Design the lower half of the housing at the end of a drone's arm, which holds the motor and its speed controller. The datum is where the vertical rotor axis meets the arm's axis. The arm tube, 50 mm outside and 48.4 mm inside, ends 88 mm away, with a notch 3.1 mm wide and 5 mm deep on its underside. The upper shell, 150 mm across, is bonded on at the arm's axis. A motor plate rests 16.5 mm above it, on four M3 screws on a 104 mm circle at 45° to the arm. Below, a 116 mm cover seats 28 mm under the axis with four 2.9 mm screws at (±47, ±22); the 66 × 38 mm controller on it passes inside. The motor lifts with 70 N and twists with 2.5 N m. It flies in rain; 1,200 a year.

At 1,200 a year, one moulding can hold everything that the motor and cover need. Glass-filled nylon, PA6-GF30, gives stiffness with a 1.2 mm skin.

Four posts rise from the floor to the motor plate. Each takes 70 / 4 = 18 N of lift and 2.5 / (4 × 0.052) = 12 N sideways from the motor's torque. A web, 1.8 mm thick at the foot and 0.9 mm at the top, ties each post to the outer wall, and above the joint the webs locate the upper shell. The posts are 8.4 mm at the foot and cored from below to avoid thick plastic; the top 7 mm keeps a 4 mm hole for a threaded insert.

The floor has a 90 mm opening, since the controller is 76 mm across its corners. Four bosses beside it take the cover's screws.

Toward the arm, the neck steps down to half of a 48.2 mm tenon, 30 mm long, for bonding into the tube. A 3 mm key in the tube's notch sets the motor upright. Posts, webs and bosses have 0.6° of draft.

The part in CadQuery (millimetres):

```python
"""Pod cup."""

import math
import cadquery as cq

BOND = 0.1  # glue line, a side
LEAD_IN = 0.4
PILOT_D = 2.3
INSERT_D = 4
SKIN, DRAFT = 1.2, 0.6  # of the moulding
CORNER_R = 1.2
ARM_D = 50
PIN_D = 3
ARM_WALL = 0.8
PLUG_IN_ARM = ARM_D - 2 * ARM_WALL - 2 * BOND
POD_R, POD_BOTTOM = 75, -28
POD_SIDE_R, POD_TUCK, POD_CORNER_R, POD_NECK, POD_BLEND = 54, 18, 18, 88, 8
POD_HATCH = 90
POD_TENON = 30
POST_R, POST_D, POST_CAP = 52, 8.4, 7
COVER_HOLES, COVER_BOSS_D, COVER_BOSS_H = [(x, y) for x in (-47, 47) for y in (-22, 22)], 6.2, 10
LID_TOP = 50
FOOT_H = 2
MOTOR_H = 29
MOTOR_Z = LID_TOP - FOOT_H - MOTOR_H
MOTOR_PLATE_T = 2.5
POST_TOP = MOTOR_Z - MOTOR_PLATE_T


def tan(angle):
    return math.tan(math.radians(angle))


def polar(x, y, radius, angle):
    angle = math.radians(angle)
    return x + radius * math.cos(angle), y + radius * math.sin(angle)


def slab(bottom, top):
    """All the room between two heights."""
    return cq.Workplane(origin=(0, 0, bottom)).box(500, 500, top - bottom, centered=(True, True, False))


def cored_pilot(depth):
    """The room of a tapered core pin for a thread-forming screw, from z = 0 up."""
    return cq.Workplane().circle(PILOT_D / 2 + depth / 2 * tan(DRAFT)).extrude(depth, taper=DRAFT)


def pod_barrel(inset):
    side = (POD_R - POD_SIDE_R, 0, POD_SIDE_R - inset)
    corner = (*polar(POD_R - POD_SIDE_R, 0, POD_SIDE_R - POD_CORNER_R, -POD_TUCK), POD_CORNER_R - inset)
    top, bottom = polar(*side, 50), polar(*corner, -90)
    return (
        cq.Workplane("XZ")
        .moveTo(*top)
        .threePointArc(polar(*side, (50 - POD_TUCK) / 2), polar(*side, -POD_TUCK))
        .threePointArc(polar(*corner, -(90 + POD_TUCK) / 2), bottom)
        .lineTo(0, bottom[1])
        .lineTo(0, top[1])
        .close()
        .revolve(360, (0, 0, 0), (0, 1, 0))
    )


def pod_form(inset):
    """The pod's skin, or the room that lies inset inside it; the neck's wall is twice as thick."""
    neck = cq.Workplane("YZ").circle(ARM_D / 2 - 2 * inset).extrude(-POD_NECK * (2 if inset else 1))
    return (
        pod_barrel(inset)
        .union(neck)
        .edges("%BSPLINE")
        .fillet(POD_BLEND + inset)
        .intersect(slab(POD_BOTTOM + inset, 2 * LID_TOP))
    )


def at_posts(part):
    return cq.Workplane().polarArray(0, 45, 360, 4).eachpoint(lambda loc: part.val().moved(loc))


def on_floor(edge):
    return abs(edge.Center().z - POD_BOTTOM - SKIN) < 0.01


def is_post_foot(edge):
    """Whether the edge joins a post or its web to the inside of the skin."""
    c = edge.Center()
    r = math.hypot(c.x, c.y)
    if r < POST_R - POST_D or abs(abs(c.x) - abs(c.y)) > POST_D:
        return False
    return on_floor(edge) or (r > POST_R + POST_D and c.z < -SKIN)


def is_boss_foot(edge):
    c = edge.Center()
    return on_floor(edge) and any(math.dist((c.x, c.y), hole) < 0.1 for hole in COVER_HOLES)


# four carry the motor plate, and their webs locate the upper shell
plan = (
    cq.Sketch()
    .push([(POST_R, 0)])
    .circle(POST_D / 2)
    .reset()
    .push([((POST_R + POD_R) / 2, 0)])
    .rect(POD_R - POST_R, 1.5 * SKIN)
    .reset()
    .clean()
    .vertices("<X")
    .fillet(CORNER_R)
)
post = (
    cq.Workplane(origin=(0, 0, POD_BOTTOM + SKIN / 2))
    .placeSketch(plan)
    .extrude(POST_TOP - POD_BOTTOM - SKIN / 2, taper=DRAFT)
)
root = post.intersect(pod_barrel(SKIN / 2).rotate((0, 0, 0), (0, 0, 1), 180)).intersect(slab(-LID_TOP, 0))
head = post.intersect(pod_barrel(SKIN + BOND).rotate((0, 0, 0), (0, 0, 1), 180)).intersect(slab(0, LID_TOP))

tenon_r, end = PLUG_IN_ARM / 2, -POD_NECK - POD_TENON
tenon = (
    cq.Workplane()
    .polyline([(end - 2, 0), (-POD_NECK, 0), (-POD_NECK, tenon_r), (end + 1, tenon_r), (end, tenon_r - LEAD_IN)])
    .close()
    .revolve(360, (0, 0, 0), (1, 0, 0))
)
# a key for the arm's notch
key = (
    cq.Workplane(cq.Plane(origin=(-POD_NECK, 0, SKIN / 2 - PLUG_IN_ARM / 2), xDir=(1, 0, 0), normal=(0, 0, -1)))
    .rect(2 * PIN_D, PIN_D)
    .extrude(SKIN / 2 + ARM_WALL, taper=DRAFT)
)
bottom = cq.Workplane(origin=(0, 0, POD_BOTTOM))
bosses = bottom.pushPoints(COVER_HOLES).circle(COVER_BOSS_D / 2).extrude(COVER_BOSS_H, taper=DRAFT)

cup = pod_form(0).union(tenon).cut(pod_form(SKIN)).intersect(slab(-LID_TOP, 0))
cup = cup.union(key).union(at_posts(root))
cup = cup.edges().filter(is_post_foot).fillet(SKIN / 2)
cup = cup.union(at_posts(head)).union(bosses)
cup = cup.edges().filter(is_boss_foot).fillet(SKIN / 2)

cores = (
    bottom.polarArray(POST_R, 45, 360, 4)
    .circle(POST_D / 2 - SKIN)
    .extrude(POST_TOP - POST_CAP - POD_BOTTOM, taper=DRAFT)
)
hatch = bottom.circle(POD_HATCH / 2).extrude(2 * SKIN, both=True)
inserts = bottom.polarArray(POST_R, 45, 360, 4).circle(INSERT_D / 2).extrude(POST_TOP - POD_BOTTOM)
pilot = cored_pilot(COVER_BOSS_H).val()
pilots = bottom.pushPoints(COVER_HOLES).eachpoint(lambda loc: pilot.moved(loc))

result = cup.cut(cores).cut(hatch).cut(inserts).cut(pilots)
```
